A small door in the foot of an industrial robot covers its backup batteries, and the joint must keep out metal dust and traces of grease. The door is a flat 1.9 mm steel sheet, 108 × 84 mm with 6 mm corners. It closes a centred window of 86 × 68 mm with 8 mm corners in a flat milled face. Four M4 screws at 98 × 66 mm, centred on the window, hold it. The batteries are changed every few years, so the seal should survive being opened; 150 a year are needed.

A cord seal would need a groove milled in the face. A flat gasket needs none, so this is a 1 mm sheet of soft closed-cell nitrile sponge, which stands grease, cut to shape in one stroke.

It fills the whole overlap, 11 mm wide at the sides and 8 mm at top and bottom. The thin door then rests on rubber right up to its edge, which does not bend down outside the screws. The screws pass through 4.5 mm holes, which hold the gasket in place while the door goes on. They leave 5.4 mm of rubber toward the window and 2.7 mm toward the outer edge. Solid nitrile would be pressed at the screws, but not midway along the top and bottom, where they are 98 mm apart. To press it to 0.85 mm takes at least 0.6 MPa, or 5 N on each millimetre of the 8 mm strips, and that would bow the door by about 1 mm, where the rubber gives only 0.15 mm. Dust and grease could get in there. The sponge is squeezed by a quarter, to 0.75 mm, at about 0.03 MPa, and the door then bows by only 0.06 mm. That takes about 24 N from each screw. A tight M4 screw presses with over 1,000 N and would crush the sponge for good, so each is turned only about a third of a turn after its head touches the door, which lowers it by a quarter of a millimetre, and medium threadlocker holds it there. This is done afresh each time the batteries are changed.

CAD program (OpenSCAD, mm):

```openscad
// Door gasket.

$fn = 96;

clearance_4 = 4.5;
gasket_t = 1;  // soft closed-cell nitrile sponge; the door squeezes it to 0.75
door_size = [108, 84];
door_radius = 6;
door_window = [86, 68];
door_window_radius = 8;
door_taps = [98, 66];
eps = 0.01;

module rounded_rectangle(size, r) {
    offset(r = r)
        square([size[0] - 2 * r, size[1] - 2 * r], center = true);
}

module grid(along, across) {
    for (u = [-1, 1], v = [-1, 1])
        translate([u * along / 2, v * across / 2, 0])
            children();
}

module gasket() {
    difference() {
        linear_extrude(height = gasket_t)
            rounded_rectangle(door_size, door_radius);

        translate([0, 0, -eps])
            linear_extrude(height = gasket_t + 2 * eps)
                rounded_rectangle(door_window, door_window_radius);

        grid(door_taps[0], door_taps[1])
            translate([0, 0, -eps])
                cylinder(d = clearance_4, h = gasket_t + 2 * eps);
    }
}

gasket();
```
